Design the port through which a 0.3 litre vacuum vessel is pumped, and which then closes it for good.

- Datum: upper face of the vessel's top. A socket 6.4 across goes 3.7 down from it, 20.5 from the vessel's axis. A shoulder with a 4.5 hole forms its bottom.
- The port is joined into the socket near 800 °C, open, and leads to the pump. The vessel is baked near 400 °C while pumping.
- It must then be closed and parted from the pump without letting air in. No valve or seal may remain. It has to hold below 0.000001 mbar for the capacitor's life.
- Room after closing: a ring-shaped well between a cap 29 across and a terminal ring of 53 bore, both on the vessel's axis. A flat conductor with a 45 hole lies on that ring, at 13.5. The cap is fitted later; during closing only a sleeve 15 across, with a pull rod in it, stands in the middle.
- All neighbours are at the same voltage.
- One per vessel, 2,000 a year.

A soft copper tube can be its own valve: squeezed hard enough, its clean inner walls weld together cold, and the same squeeze parts it. I saw it long from 6.35 × 4.75 oxygen-free tube, so that the spare length reaches the pump. The braze furnace leaves it soft for the jaws.

- **Foot:** the tube stands on the socket's shoulder with 0.05 on the diameter for braze. It stays round for its first 6.5 mm, which is 2.8 more than the socket's depth, so the squeeze begins clear of the joint.
- **Pinch:** over the last 5.5 mm the jaws squeeze it into a wedge, down to a parting edge 0.1 thick and 10 wide, which is half the tube's girth. A blunt end 1.8 thick couldn't be a cold weld: the two walls of 0.8 make only 1.6 before any squeeze. The bore is drawn up to 1.5 below the edge, where the wedge is still 1.8 thick. The walls meet 0.2 higher, at 1.6, and weld toward the edge, where the squeeze is hardest. The edge is sharp and easily damaged, so a thin coat of epoxy, brushed on after closing, covers it.
- **Direction:** the flat points toward the vessel's axis, so the jaws close along the well. Between tube and terminal ring there is only 2.8 mm, too little for a jaw. At its full width of 10 the edge keeps 1 from both cap and ring, which leaves room for the epoxy.
- **Height:** 12 in all, so 8.3 stands above the top and 5.2 remains below the conductor.

The part in CadQuery (millimetres):

```python
"""Pump tube as pinched off after pumping: its end is a wedge, cold-welded shut. The epoxy on its edge isn't drawn.

Z = 0 is its foot on the socket's shoulder, 3.7 below the brief's datum; X runs along the vessel's radius.
"""

import cadquery as cq

TUBE_D = 6.35
TUBE_BORE = 4.75
TUBE_H = 12
PINCH_W, PINCH_T, PINCH_H, PINCH_TAPER = 10, 0.1, 1.5, 4  # width and thickness are those of the parting edge
SLIT_W, SLIT_T = 7.4, 0.2  # the bore's end; it leaves the walls their 0.8


def open_tube(height):
    """The pump tube as it is brazed in."""
    return cq.Workplane("XY").circle(TUBE_D / 2).circle(TUBE_BORE / 2).extrude(height)


def flattening(d, width, thickness, height):
    """The taper from a round of diameter d to a flat of that width and thickness."""
    return (
        cq.Workplane("XY", origin=(0, 0, taper))
        .circle(d / 2)
        .workplane(offset=height)
        .ellipse(width / 2, thickness / 2)
        .loft()
    )


taper = TUBE_H - PINCH_H - PINCH_TAPER

result = (
    open_tube(taper)
    .union(flattening(TUBE_D, PINCH_W, PINCH_T, PINCH_TAPER + PINCH_H))
    .cut(flattening(TUBE_BORE, SLIT_W, SLIT_T, PINCH_TAPER))
)
```
